Along a welding robot's lower arm, a cable sleeve, a welding cable and an earth wire lie in an open cast channel. At three places a flat steel strap, 18 mm wide, closes the channel. Something must hold the lines there without chafing them.

Sizes count from the channel's centreline and from the strap's underside:

- Channel: 33 mm deep, 52 mm wide at the floor with 8 mm corner radii, about 54 mm wide at the strap. The floor is as cast, ±1 mm.
- Sleeve: Ø28, 7 mm to the right, 16.5 mm deep.
- Welding cable: Ø14, 16.5 mm to the left, 16.5 mm deep.
- Earth wire: Ø4, 21.5 mm to the right, 4.5 mm deep. It passes only the first strap from the shoulder, and ends at a screw just beyond it.
- The lines are continuous, and can't be threaded through from an end.
- The lines must not creep as the arm swings. Oil and grease may reach them.
- 1,200 a year.

The grip has to survive a floor that scatters by 1 mm, so the piece must be soft and too tall. It is 34.5 mm high in a 33 mm channel, and the strap squeezes it by 1.5 mm nominally and still by 0.5 mm over a low floor. NBR stands oil and grease.

Its outline follows the channel: 52 mm wide, with 8 mm radii at the floor. It is 18 mm long, like the strap, and its flat back gives a face for bonding to it.

Each line has a hole of its own size, so the squeeze turns straight into grip. All three cushions are alike; at the two straps that the earth wire doesn't reach, its hole stays empty. Slits 1.5 mm wide let the cushion go over continuous lines. Those of the two large holes open toward the floor, because the cushion is pushed on from the strap's side. The earth wire lies close under the strap, so its slit opens sideways. The thinnest walls are 2.5 mm.

The section is constant, so a simple cavity with pins, shut by a flat lid, moulds it.

The part in build123d (millimetres):

```python
"""Harness cushion: x counts to the right from the channel's centreline; the strap's underside is at y = -238, and depth runs from there toward +y; z runs along the channel."""

from math import radians, sin, tan
from build123d import *

def oblong(x0, x1, y0, y1, r=0):
    return [(x0, y0, r), (x1, y0, r), (x1, y1, r), (x0, y1, r)]


def corners(points):
    """Each corner (x, y, radius) of a closed outline as the start, middle and end of its fillet."""
    out = []
    for a, b, c in zip([points[-1], *points], points, [*points[1:], points[0]]):
        p, r = Vector(*b[:2]), b[2] if len(b) > 2 else 0
        u, v = (Vector(*a[:2]) - p).normalized(), (Vector(*c[:2]) - p).normalized()
        half = radians(u.get_angle(v)) / 2
        out.append((p + u * (r / tan(half)), p + (u + v).normalized() * (r / sin(half) - r), p + v * (r / tan(half)), r) if r else (p, p, p, 0))
    return out


def outline(points):
    """A flat face inside corners (x, y) or (x, y, radius)."""
    turns, edges = corners(points), []
    for (start, middle, end, r), following in zip(turns, [*turns[1:], turns[0]]):
        if r:
            edges.append(Edge.make_three_point_arc(start, middle, end))
        if (following[0] - end).length > 1e-6:
            edges.append(Edge.make_line(end, following[0]))
    made = Face(Wire(edges))
    return made if made.normal_at().Z > 0 else -made


def inset(points, by):
    """A convex outline, drawn anticlockwise, moved inward."""
    out = []
    for a, b, c in zip([points[-1], *points], points, [*points[1:], points[0]]):
        p = Vector(*b[:2])
        u, v = (Vector(*a[:2]) - p).normalized(), (Vector(*c[:2]) - p).normalized()
        q = p + (u + v).normalized() * (by / sin(radians(u.get_angle(v)) / 2))
        out.append((q.X, q.Y, max((b[2] if len(b) > 2 else 0) - by, 0)))
    return out


def slab(points, z0, z1, on=Plane.XY, mode=Mode.ADD, taper=0):
    """An outline extruded along a plane's z; with taper it narrows toward z1."""
    if taper:
        loft([on.offset(z0) * outline(points), on.offset(z1) * outline(inset(points, abs(z1 - z0) * tan(radians(taper))))], ruled=True, mode=mode)
    else:
        extrude(on.offset(z0) * outline(points), z1 - z0, dir=on.z_dir, mode=mode)


CHANNEL_W, CHANNEL_FLOOR, STRAP_Y = 54, -205, -238


def sheet(rim, thick, holes=(), windows=()):
    """A flat blank with round holes (x, y, d) and shaped windows."""
    slab(rim, 0, thick)
    for window in windows:
        slab(window, 0, thick, mode=Mode.SUBTRACT)
    if holes:
        add([Solid.make_cylinder(d / 2, thick, Plane((x, y, 0))) for x, y, d in holes], mode=Mode.SUBTRACT)


SLEEVE, WELD_CABLE, ARM_EARTH, CUSHION_W = 28, 14, 4, 18
CUSHION_FLOOR = CHANNEL_FLOOR + 1.5  # it is squeezed by more than the channel's cast floor scatters
EARTH_X, EARTH_Y = 21.5, STRAP_Y + 4.5  # the earth wire lies in the corner beside the sleeve
SLEEVE_X, WELD_X, SLEEVE_Y = 7, -16.5, (STRAP_Y + CHANNEL_FLOOR) / 2
CUSHION = [(1 - CHANNEL_W / 2, STRAP_Y, 1), (CHANNEL_W / 2 - 1, STRAP_Y, 1), (CHANNEL_W / 2 - 1, CUSHION_FLOOR, 8), (1 - CHANNEL_W / 2, CUSHION_FLOOR, 8)]

with BuildPart() as p:
    sheet(CUSHION, CUSHION_W, [(SLEEVE_X, SLEEVE_Y, SLEEVE), (WELD_X, SLEEVE_Y, WELD_CABLE), (EARTH_X, EARTH_Y, ARM_EARTH)],
          [*(oblong(x - 0.75, x + 0.75, SLEEVE_Y, CUSHION_FLOOR + 1) for x in (SLEEVE_X, WELD_X)), oblong(EARTH_X, CHANNEL_W / 2, EARTH_Y - 0.75, EARTH_Y + 0.75)])

result = p.part
```
